A drone's arm folds at a seam, and this hand lever pulls the seam shut through a link. Take x outward from the seam, z up from the arm's axis, y across.

With the latch shut, the lever turns on a 3 mm pin at x -7, z 22, in a post 8 mm wide. The link's eye, 4 mm wide and 3 mm in radius, is pinned to it at x 57, z 22; from 11 mm inboard of that pin the link is 5 mm wide. Both pins grip 16 mm, centred on y = 0. The lever comes to rest on a post whose top is at x 17, z 27. The link loads it with about 500 N along the line of the pins, and it must spring slightly without taking a set.

A safety leaf, 0.8 mm thick, lies against the +y side with its outer face at y = 8. An M3 screw at x 48, z 22 holds it, and it is free inboard of x 44.5. A thumb lifts the outer end with about 20 N. Outdoor use; 900 a year.

The load runs 7 mm below the middle of the lever's plate, so it pulls and bends at once. On a plate 16 mm wide and 4 mm thick, 500 N gives 500 x 7 / 42.7 = 82 MPa of bending and 8 MPa of tension. In 7075 that leaves ample room to bow and spring back. I mill it from solid and anodise it.

The plate's flat underside, at z 27, lands on the post and is the stop. Ears hang from it round each pin, with gaps of 8.3 and 5.3 mm, which leave 0.15 mm on each side of the post and of the link's wider part. Pin holes are 3.03 mm.

On the +y side the outer ear runs inboard to take the M3 thread, and is cut back by 0.8 mm so that the leaf lies flush. The plate ends at x 75, beyond the link pin, which gives the thumb something to lift. The head is rounded, 22 mm wide.

The part in OpenSCAD (millimetres):

```openscad
// Latch lever.

$fn = 96;
eps = 0.01;

SIDE_PLAY = 0.15;
LEVER_PIN = [-7, 22];
KNEE_PIN = [57, 22];
PIN_RUN = 3.03;
EYE_R = 3.5;
LEVER_Z = 27;
LEVER_T = 4;
LEVER_TAIL = 75;
LEVER_HEAD_R = 11;
LEVER_W = 16;
POST_W = 8;
LINK_W = 5;
CATCH_T = 0.8;
CATCH_SCREW = [48, KNEE_PIN[1]];
CATCH_ROOT = CATCH_SCREW[0] - EYE_R;

// A hole along y, through the full width, about a point in XZ.
module hole(point, diameter) {
    translate([point[0], 0, point[1]])
        rotate([90, 0, 0])
            cylinder(d = diameter, h = LEVER_W + 2 * eps, center = true);
}

// An upright lug with a round end about a pin.
module eye_post(centre, radius, foot, width) {
    rotate([90, 0, 0])
        linear_extrude(width, center = true)
            translate(centre) {
                circle(radius);
                translate([-radius, 0])
                    square([2 * radius, foot - centre[1]]);
            }
}

module plan() {
    // the inner corners between head and arm
    offset(r = -8) offset(delta = 8) {
        hull()
            for (x = [0, 14])
                translate([LEVER_PIN[0] + x, 0])
                    circle(LEVER_HEAD_R);
        // the outer corners of the tail
        offset(r = 5) offset(delta = -5)
            translate([0, -LEVER_W / 2])
                square([LEVER_TAIL, LEVER_W]);
    }
}

// one ear is longer, to carry the catch
module catch_ear(foot) {
    run = KNEE_PIN[0] - CATCH_SCREW[0];
    rise = foot - CATCH_SCREW[1];
    translate([0, LEVER_W / 2, 0])
        rotate([90, 0, 0])
            linear_extrude(LEVER_W / 2)
                translate(CATCH_SCREW) {
                    circle(EYE_R);
                    translate([0, -EYE_R])
                        square([run, EYE_R + rise]);
                    translate([-EYE_R, 0])
                        square([EYE_R + run, rise]);
                }
}

module ears() {
    foot = LEVER_Z + eps; // sunk into the plate
    difference() {
        union() {
            eye_post(LEVER_PIN, EYE_R, foot, LEVER_W);
            eye_post(KNEE_PIN, EYE_R, foot, LEVER_W);
            catch_ear(foot);
        }

        // seat of the catch
        translate([CATCH_ROOT - eps, LEVER_W / 2 - CATCH_T, LEVER_Z - 20])
            cube([LEVER_TAIL, CATCH_T + eps, 20 + 2 * eps]);

        for (p = [[LEVER_PIN, POST_W], [KNEE_PIN, LINK_W]]) {
            pin = p[0];
            gap = p[1] + 2 * SIDE_PLAY;
            translate([pin[0] - 4 * EYE_R, -gap / 2, LEVER_Z - 20])
                cube([8 * EYE_R, gap, 20 + 2 * eps]);
            hole(pin, PIN_RUN);
        }
        hole(CATCH_SCREW, 3);
    }
}

module lever() {
    translate([0, 0, LEVER_Z])
        linear_extrude(LEVER_T)
            plan();
    ears();
}

lever();
```
